- The panel closes the connector box at the back of a robot's base and carries the plugs from the control cabinet.
- Datum: centre of the box's mouth; x across, y along its height.
- The mouth is 220 x 140 mm, in a flat face about 280 x 205 mm. The face has M6 threads at (±122, ±50) and (±60, ±82).
- Two connector housings stand at x = -62 and x = 10, y = 0. Each has a 43 x 140 mm flange, an insert of 33 x 108 mm that passes through the panel, and M4 screws at ±16, ±65 from its middle.
- An air fitting with an M16 thread and a nut behind stands at (75, 30).
- An M6 earth screw at (75, -35) must have metal contact with the panel.
- Load: a person pulling off a plug, about 200 N.
- Wet floor nearby. 3,000 a year.

The plugs' screws decide the thickness. At 6 mm the plate holds M4 threads of one and a half diameters and an M6 thread of one diameter, so the connectors need no loose nuts behind them, and the earth screw sits firmly in the plate. The 200 N pull is small for such a plate.

The outline is 260 x 180 mm with 10 mm corners, which covers the mouth by 20 mm all round and stays on the box's face. Laser cutting makes the outline, two openings of 35 x 112 mm, the 16.5 mm hole for the air fitting and eight 6.6 mm screw holes in one pass. Only the threads are left to tap.

The finish is zinc, not paint: it resists the wet and still conducts, so the earth screw has its contact. Tumbling first takes off the sharp edges.

The model, in CadQuery:

```python
"""Connector panel."""

import cadquery as cq


def corners_of(u, v):
    return [(u, v), (-u, v), (-u, -v), (u, -v)]


CLEARANCE = {4: 4.5, 5: 5.5, 6: 6.6, 8: 9, 10: 11, 12: 13.5, 16: 17.5, 20: 22}  # ISO 273

PANEL_W, PANEL_H, PANEL_T, PANEL_SCREWS = 260, 180, 6, corners_of(122, 50) + corners_of(60, 82)
SOCKET_U, SOCKET_V, SOCKET_CUT, SOCKET_SCREWS = (-62, 10), 0, (35, 112), corners_of(16, 65)  # size 24B bulkhead housings
AIR_INLET = (75, 30)
INLET_THREAD = 16
EARTH_POINT = (75, -35)

sockets = (
    cq.Workplane("XY")
    .pushPoints([(u, SOCKET_V) for u in SOCKET_U])
    .rect(*SOCKET_CUT)
    .extrude(PANEL_T)
    .edges("|Z")
    .fillet(3)
)

result = (
    cq.Workplane("XY")
    .rect(PANEL_W, PANEL_H)
    .extrude(PANEL_T)
    .edges("|Z")
    .fillet(10)
    .cut(sockets)
    .faces(">Z")
    .workplane(origin=(0, 0, PANEL_T))
    .pushPoints(PANEL_SCREWS)
    .hole(CLEARANCE[6])
    .pushPoints([AIR_INLET])
    .hole(INLET_THREAD + 0.5)
    .pushPoints([(u + x, SOCKET_V + y) for u in SOCKET_U for x, y in SOCKET_SCREWS])
    .hole(4)
    .pushPoints([EARTH_POINT])
    .hole(6)
)
```
